A copper pole in a sealed power switch has a blind pocket, 7 mm across and 7.5 mm deep, with its mouth flared to 9 mm and a 2.5 mm slot across it. Taking the pole's inner face as zero and depth as positive, an insulating part is wanted here that backs a gate spring and guides its plunger. The plunger's 4.6 mm stem reaches to 3.7 mm, and its wider foot ends 0.1 mm outside the pole. The spring, 3 mm across, starts at 1.3 mm and is 2.9 mm long at 3.5 N. A sleeved wire, 1.1 mm thick, rises on the axis and turns out along the slot at 6.4 mm. Before the pole is fitted, this part stands 1.5 mm farther from the plunger. It sees 125 °C. Tools have two halves and no slides; 20,000 a year.

Glass-filled PPS insulates and keeps its shape at 125 °C, and I injection mould it.

The holder is a cup, 6.8 mm across at its mouth and 7 mm tall. It rests on the pocket's floor, so its mouth lies 0.5 mm inside the pole and clear of the plunger's foot. The 4.8 mm bore guides the stem. Its floor, 3.7 mm from the mouth, leaves the spring exactly 2.9 mm.

From the other end a notch, 1.4 mm wide and 3.5 mm deep, runs from the axis out through one side. It breaks into the bore and lets the wire pass. When the holder stands 1.5 mm farther away, the sleeve still clears the notch's floor by 0.35 mm.

Bore and notch both open along the pull, so no slide is needed; the bore and the outside have 0.5° draft. Straight sides in the notch could hold the part in the wrong half of the tool, so they have 0.5° too, which opens the notch from 1.4 mm at its floor to 1.46 mm at the top. A 0.8 mm chamfer on the leading edge helps the pocket find the holder.

The part in OpenSCAD (millimetres):

```openscad
// Gate holder. Its mouth is on z = 0, 0.5 mm inside the pole's inner face; z rises toward the pocket's floor.
// The levels named _Z count from the outer face of the opposite pole.

$fn = 96;

HEIGHT = 26;
CATHODE_H = 12;
ANODE_H = 10;
POCKET_DEPTH = 7.5;
DISC_T = 2.4;
WAFER_T = 0.5;
HEAD_H = 0.3;
SPRING_SEAT = 2.1;
SPRING_FITTED = 2.9;
HOLDER_D = 6.8;
HOLDER_H = 7;
HOLDER_BORE = 4.8;
HOLDER_CHAMFER = 0.8;
DRAFT = 0.5;
NOTCH_W = 1.4;
NOTCH_DEPTH = 3.5;
WAFER_Z = ANODE_H + DISC_T;
PAD_Z = WAFER_Z + WAFER_T;
SPRING_Z = PAD_Z + HEAD_H + SPRING_SEAT;
POCKET_Z = HEIGHT - CATHODE_H + POCKET_DEPTH;
HOLDER_Z = POCKET_Z - HOLDER_H;

seat = SPRING_Z + SPRING_FITTED - HOLDER_Z;
slope = tan(DRAFT);
top_r = HOLDER_D / 2 - HOLDER_H * slope;
eps = 0.01;

module section() {
    polygon([
        [0, seat],
        [HOLDER_BORE / 2, seat],
        [HOLDER_BORE / 2 + seat * slope, 0],
        [HOLDER_D / 2, 0],
        // the chamfer is measured along the drafted side
        [top_r + HOLDER_CHAMFER * sin(DRAFT), HOLDER_H - HOLDER_CHAMFER * cos(DRAFT)],
        [top_r - HOLDER_CHAMFER, HOLDER_H],
        [0, HOLDER_H]
    ]);
}

// the notch lets the wire follow the plunger; its sides are drafted, NOTCH_W apart at the floor
module notch() {
    translate([0, 0, HOLDER_H - NOTCH_DEPTH])
        hull()
            for (x = [0, HOLDER_D])
                translate([x, 0, 0])
                    cylinder(h = NOTCH_DEPTH + eps, d1 = NOTCH_W, d2 = NOTCH_W + 2 * (NOTCH_DEPTH + eps) * slope);
}

difference() {
    rotate_extrude() section();
    notch();
}
```
